This plate closes a wafer dryer's drain box and leaves an opening for service. y runs back from the box's front, x right from its middle, as seen from the front.

- The polypropylene box is 120 × 205 mm outside and 108 mm wide inside, with end walls 12 mm thick. The rear wall has a step 2 × 2 mm along its inner top edge.
- A motor hangs over the box as far as y 115.
- A lid, 120 × 84 mm, covers y 121–205 on a foam gasket. Its M4 screws stand at y 127 and 199, x ±45, but the right rear one at x 35, so that it fits one way only.
- From the lid hang a screen 107 mm wide, at y 142–145, and a 12.7 mm probe at x −29, y 160. Both come out with it, often.
- Lid, screen and probe weigh about 2 N.
- Moist waste gas must stay inside.
- Quantity: 200 a year.

The hatch comes first. It must pass a 107 mm screen in a box 108 mm wide, so it takes the whole inner width. It is 60 mm long, from y 133 to the rear wall, clear of the motor.

The plate is routed from 12 mm polypropylene and welded to the box. Along its edges and under the lid it is cut down to 10 mm, and the edges lie on the walls. Ahead of the lid the full thickness remains as a spigot, 108 × 109 mm and 2 mm deep. It drops between the sides and holds them at their distance for welding. Behind the hatch there is no room for a spigot, so a tongue 2 mm thick enters the rear wall's step.

The lid is opened often, so its screws run in brass inserts rather than in plastic threads. Their holes are 5 mm wide and 8.5 mm deep. They leave 1.5 mm of plate below, so gas cannot escape along the screws.

The model, in FreeCAD:

```python
"""Box top. Drops between the walls on a spigot, and into the rear wall on a tongue. The origin is in its hatch, which lies clear of the motor."""

import FreeCAD as App
import Part
from FreeCAD import Vector

INSERT = {4: (5, 8), 5: (6, 10), 6: (7, 8)}  # hole, length
PLATE = 12
DADO = 2
BOX_W = 120
BOX_Y = (395, 600)
BOX_WALL = 6
BOX_L = BOX_Y[1] - BOX_Y[0]
BOX_TOP_T = PLATE - DADO
LID_L = 84
LID_SCREW_X = 45
LID_INSERT_HOLE = 8.5
LID_KEY = 10
LID_Y = BOX_Y[1] - LID_L / 2


def corners(w, h, at=(0, 0)):
    return [(at[0] + x * w / 2, at[1] + y * h / 2) for y in (-1, 1) for x in (-1, 1)]


def drill(shape, at, way, d, depth):
    return shape.cut(Part.makeCylinder(d / 2, depth, Vector(*at), way))


def dadoes(shape, rooms):
    """Straight grooves and rebates, each by its spans in x, y and z."""
    for spans in rooms:
        size = [abs(end - start) for start, end in spans]
        shape = shape.cut(Part.makeBox(*size, Vector(*[min(span) for span in spans])))
    return shape


def centred(size):
    return -size / 2, size / 2


DOWN = Vector(0, 0, -1)
LID_SCREW_AT = [(x - LID_KEY * (x > 0 and y > 0), y) for x, y in corners(2 * LID_SCREW_X, LID_L - PLATE)]  # one is offset, so the lid fits only with the screen ahead of the probe
HATCH = (BOX_W - 2 * BOX_WALL, LID_L - 2 * PLATE, 4)
BOX_TOP_SPAN, SPIGOT_Z = [y - LID_Y for y in BOX_Y], (-DADO, 0)
BOX_TOP_REBATES = [*[((side * BOX_W / 2, side * HATCH[0] / 2), BOX_TOP_SPAN, SPIGOT_Z) for side in (-1, 1)],
                   *[(centred(BOX_W), span, SPIGOT_Z) for span in ((BOX_TOP_SPAN[0], BOX_TOP_SPAN[0] + PLATE), (-LID_L / 2, HATCH[1] / 2), (HATCH[1] / 2 + DADO, LID_L / 2))]]

part = Part.makeBox(BOX_W, BOX_L, PLATE, Vector(-BOX_W / 2, BOX_TOP_SPAN[0], -DADO))
hatch = Part.makeBox(HATCH[0], HATCH[1], PLATE, Vector(-HATCH[0] / 2, -HATCH[1] / 2, -DADO))
hatch = hatch.makeFillet(HATCH[2], [e for e in hatch.Edges if e.BoundBox.ZLength > PLATE / 2])
part = part.cut(hatch)
part = dadoes(part, BOX_TOP_REBATES)
for x, y in LID_SCREW_AT:
    part = drill(part, (x, y, BOX_TOP_T), DOWN, INSERT[4][0], LID_INSERT_HOLE)

result = part.removeSplitter()
Part.show(result)
```
